A control column, 170 mm wide and 762 mm high, stands against the right side wall of a laboratory oven. This part is its front and carries the controls and the gauge. It gets wiped clean. Volume: 300 a year.

Positions in mm from the face's centre, x away from the oven, z up:

- Vacuum gauge: case 50, flange 72, three 2.9 tapping screws on a 64 circle; (0, 286)
- Controller 96 × 96, IEC 61554 cut-out 92 square; (0, 184)
- Two valves, M16 necks clamped by 46 nuts; (0, 64) and (0, −58); about 1 N·m each at the knob
- Thermostat: 6 spindle, two M4 screws 28 apart, level; (−23, −270)
- Snap-in rocker switch, cut-out 28.5 × 22; (40, −270)

Trays close the column's top and bottom, with 20 mm edges turned inwards, also along the oven's wall. The side cover's front edge lies 30.5 mm behind the face.

Five controls and a gauge need one flat, stiff face that also joins the oven's wall and both trays. I make it a channel of 1.52 mm DC01, laser-cut so that all the openings come in one cut, then folded, welded in and powder-coated.

Both long edges turn back 30 mm, which stiffens the face against the valve knobs. The edge at the oven gives a flat land for welding to the wall. It stops 21 mm short of each end, because the trays' 20 mm edges lie against the same wall there. Notches for this that also went through the face would leave two open slots, 3.5 mm wide and 21 mm high, beside the oven's wall, where water from wiping could run in to the mains parts. So the face runs on flat to the wall at both ends, with only a relief slit 1.5 mm high and 3.5 mm deep at the end of the bend. The slit is welded shut, and so is the joint where the face's edge meets the wall there. The outer edge runs full height, laps the trays and ends 0.5 mm before the side cover.

Openings follow the bought units: 51 mm for the gauge's 50 mm case, 92 mm square for the controller, 16.5 mm for the valve necks and 28.7 × 22 mm for the switch. The gauge's screws cut their own thread in 2.3 mm holes. The thermostat's spindle has a 10 mm hole, and its M4 screws have 4.5 mm ones.

CAD program (FreeCAD, mm):

```python
"""Column front. The origin is the face's centre; y is up here (the brief's z), and z points out of the face."""

import math
import FreeCAD as App
import Part
from FreeCAD import Vector

T = 1.52  # housing, door, racks
RELIEF = 0.5  # how far the notches reach past the bend
SLIT = 1.5  # between the end of the bend and the face that runs on to the wall; welded shut
CLEAR = {3: 3.2, 4: 4.5, 5: 5.5, 6: 6.6, 8: 9}  # holes for screws
PILOT = {2.9: 2.3, 3.5: 2.8, 4.2: 3.3}  # holes that tapping screws cut their thread in
HALF_W = 375
HALF_H = 381
FLANGE = 20
COLUMN_W = 170
COLUMN_RETURN = 30
COLUMN_X = HALF_W + COLUMN_W / 2
RETURN_Z = HALF_H - FLANGE - 1  # the flange at the oven stops short of the trays' edges
GAUGE_Z, CONTROLLER_Z, VALVE_Z = 286, 184, (64, -58)
DIAL_AT, SWITCH_AT = (437, -270), (500, -270)
GAUGE_CASE = 50
GAUGE_PCD = 64
CONTROLLER_CUT = 92
SWITCH_CUT = (28.5, 22)
DIAL_HOLE = 10
THERMOSTAT_PITCH = 28
BONNET_M = 16


def block(xs, ys, zs):
    """A box between limits."""
    size = [abs(b - a) for a, b in (xs, ys, zs)]
    return Part.makeBox(*size, Vector(min(xs), min(ys), min(zs)))


def rounded(half_w, top, radius):
    """A block the length of the column, its two long top edges rounded."""
    s = block((-half_w, half_w), (-HALF_H, HALF_H), (-COLUMN_RETURN, top))
    edges = [e for e in s.Edges
             if abs(e.CenterOfMass.z - top) < 1e-6 and abs(e.CenterOfMass.y) < 1e-6]
    return s.makeFillet(radius, edges)


def drill(places, d):
    """Cutters for through holes along z."""
    return [Part.makeCylinder(d / 2, 200, Vector(x, y, -100)) for x, y in places]


def window(middle, width, height):
    """A cutter for a rectangular opening in the face."""
    x, y = middle
    return block((x - width / 2, x + width / 2), (y - height / 2, y + height / 2), (-2 * T, 2 * T))


def pair(pitch, middle=(0, 0)):
    return [(middle[0] + i * pitch / 2, middle[1]) for i in (-1, 1)]


def circle_of(pcd, count, middle=(0, 0)):
    """Evenly spaced points, the first at the top."""
    turns = [2 * math.pi * i / count for i in range(count)]
    return [(middle[0] + pcd / 2 * math.sin(a), middle[1] + pcd / 2 * math.cos(a)) for a in turns]


def column_face():
    """The channel that closes the column's front: face on z = 0, the oven at -x."""
    channel = rounded(COLUMN_W / 2, 0, 2 * T).cut(rounded(COLUMN_W / 2 - T, -T, T))
    notches = [
        block((-COLUMN_W / 2, 2 * T + RELIEF - COLUMN_W / 2), (s * RETURN_Z, s * HALF_H), (-COLUMN_RETURN, 0))
        for s in (-1, 1)
    ]
    tabs = [  # the face runs on flat to the oven's wall
        block((-COLUMN_W / 2, 2 * T + RELIEF - COLUMN_W / 2), (s * (RETURN_Z + SLIT), s * HALF_H), (-T, 0))
        for s in (-1, 1)
    ]
    return channel.cut(notches).fuse(tabs)


dial, switch = [(x - COLUMN_X, z) for x, z in (DIAL_AT, SWITCH_AT)]
cutters = drill([(0, GAUGE_Z)], GAUGE_CASE + 1)
cutters += drill(circle_of(GAUGE_PCD, 3, (0, GAUGE_Z)), PILOT[2.9])
cutters += drill([(0, z) for z in VALVE_Z], BONNET_M + 0.5)
cutters += drill([dial], DIAL_HOLE)
cutters += drill(pair(THERMOSTAT_PITCH, dial), CLEAR[4])
cutters.append(window((0, CONTROLLER_Z), CONTROLLER_CUT, CONTROLLER_CUT))
cutters.append(window(switch, SWITCH_CUT[0] + 0.2, SWITCH_CUT[1]))

result = column_face().cut(cutters).removeSplitter()
Part.show(result)
```
